A cloth bag under a hoist stores 6 m of slack chain, about 14 kg. This piece closes its right-hand end; 3,000 a year. Take y from front to back and z upward from the bag's hanging bolt, and x from the bag's middle.

Front, bottom and back are one strip of 1 mm coated cloth. Its outside runs through (y,z): (-91,-128), (-81,-185), (-10,-432), (17,-461), (57,-461), (77,-432), (92,-185), (77,-128). The end wall stands at x 100 at the top and leans inward by 2.2° going down, as the strip narrows.

At the top is a steel rim, its inner face at x 100, from z -127 to -81. Six 5 mm rivets pass through its right side at z -118, 29 mm apart, the first at y -79.5. Chain drops in and rubs; rain gets in too.

A seam across a raw edge would fray under 14 kg of moving chain. So the piece has a flap, 15 mm wide, along each of its seven lower edges. The flaps fold in under the strip and are sewn flat against it, and the chain's weight pulls the seam in shear.

The flaps' inner faces lie 2 mm inside the strip's outside, for one thickness of strip and one of flap. Each flap stops 3 mm short of its corners, so that neighbours don't pile up there.

The top edge goes on as a flap 20 mm high. It turns upright by 2.2°, lies against the rim's inner face and has six 5 mm rivet holes at mid-height.

The material is the same 1 mm coated cloth, which stands rain and rubbing. The piece is cut flat in one outline with its holes, then folded for sewing, and needs no moulds.

CAD program (CadQuery, mm):

```python
"""Bag right side. Its flaps fold in under front, bottom and back, and are sewn there; the top one is riveted to the rim."""

from math import atan2, cos, degrees, radians, sin, tan
import cadquery as cq

RIM_W = 206
RIM_FRONT = -94
RIM_BACK = 80
RIM_TOP = -81
RIM_H = 46
RIM_T = 3
CLOTH = 1
RIM_R = 8
BAG_HEM = RIM_TOP - RIM_H - 1
BAG_TOP = RIM_TOP - 27
BAG_TAPER = 2.2
SEAM_W = 15
SEAM_R = 2
BAG_PROFILE = [(RIM_BACK - RIM_T, BAG_HEM), (92, -185), (77, -432), (57, -461), (17, -461), (-10, -432), (-81, -185), (RIM_FRONT + RIM_T, BAG_HEM)]
BAG_SIDE = cq.Plane(
    origin=(RIM_W / 2 - RIM_T - CLOTH, 0, BAG_HEM),
    xDir=(0, 1, 0),
    normal=(cos(radians(BAG_TAPER)), 0, -sin(radians(BAG_TAPER))),
)  # the right side's inner face
RIVET_Z, RIVETS_A_SIDE = RIM_TOP - 37, 6
UP = cq.Vector(0, 0, 1)


def polar(r, angle):
    return cq.Vector(r * cos(radians(angle)), r * sin(radians(angle)))


def side_flaps():
    """Each edge of a side, anticlockwise: its ends, the angle of its fold, the flap's width, and how far the flap stops short of the corners."""
    outside, flaps = [cq.Vector(y, (z - BAG_HEM) / cos(radians(BAG_TAPER))) for y, z in BAG_PROFILE[::-1]], []
    ways = [UP.cross(end - start).normalized() for start, end in zip(outside, outside[1:])]
    insets = [
        cq.Vector(1 / ways[0].x, 0),
        *[(a + b) * (1 / (1 + a.dot(b))) for a, b in zip(ways, ways[1:])],
        cq.Vector(1 / ways[-1].x, 0),
    ]
    corners = [corner + inset * (2 * CLOTH) for corner, inset in zip(outside, insets)]
    across = BAG_SIDE.toLocalCoords(BAG_SIDE.origin - cq.Vector(1, 0, 0))
    for start, end in zip(corners, corners[1:]):
        inward = UP.cross(end - start).normalized()
        flaps.append((start, end, degrees(atan2(-across.z, -across.dot(inward))), SEAM_W, 3))
    return [*flaps, (corners[-1], corners[0], BAG_TAPER, BAG_TOP - BAG_HEM, RIM_R - RIM_T - 2 * CLOTH)]


def side_middle():
    """What stays flat between the folds."""
    return (
        cq.Workplane("XY")
        .polyline([start for start, *_ in side_flaps()])
        .close()
        .offset2D(-SEAM_R - 0.3, "intersection")
        .extrude(CLOTH)
    )


def folded_flap(start, end, angle, width, short):
    """A flap with its bend and a narrow strip of the flat middle."""
    setback = SEAM_R * tan(radians(angle / 2))  # from the fold's corner to where the bend begins
    bend, tip = polar(setback, 180 - angle), polar(width, 180 - angle)
    outward = polar(CLOTH, 270 - angle)
    bend_out, tip_out = bend + outward, tip + outward
    edge = cq.Plane(origin=end, xDir=UP.cross(end - start), normal=start - end)
    return (
        cq.Workplane(edge)
        .workplane(offset=short)
        .moveTo(SEAM_R + 1, 0)
        .lineTo(setback, 0)
        .tangentArcPoint((bend.x, bend.y), relative=False)
        .lineTo(tip.x, tip.y)
        .lineTo(tip_out.x, tip_out.y)
        .lineTo(bend_out.x, bend_out.y)
        .tangentArcPoint((setback, -CLOTH), relative=False)
        .lineTo(SEAM_R + 1, -CLOTH)
        .close()
        .extrude((end - start).Length - 2 * short)
    )


flat = side_middle()
for flap in side_flaps():
    flat = flat.union(folded_flap(*flap))

rivets = (
    cq.Workplane("YZ", origin=(RIM_W / 2, (RIM_FRONT + RIM_BACK) / 2, RIVET_Z))
    .rarray((RIM_BACK - RIM_FRONT) / RIVETS_A_SIDE, 1, RIVETS_A_SIDE, 1)
    .circle(2.5)
    .extrude(5, both=True)
)

result = cq.Workplane(obj=flat.val().moved(BAG_SIDE.location)).cut(rivets)
```
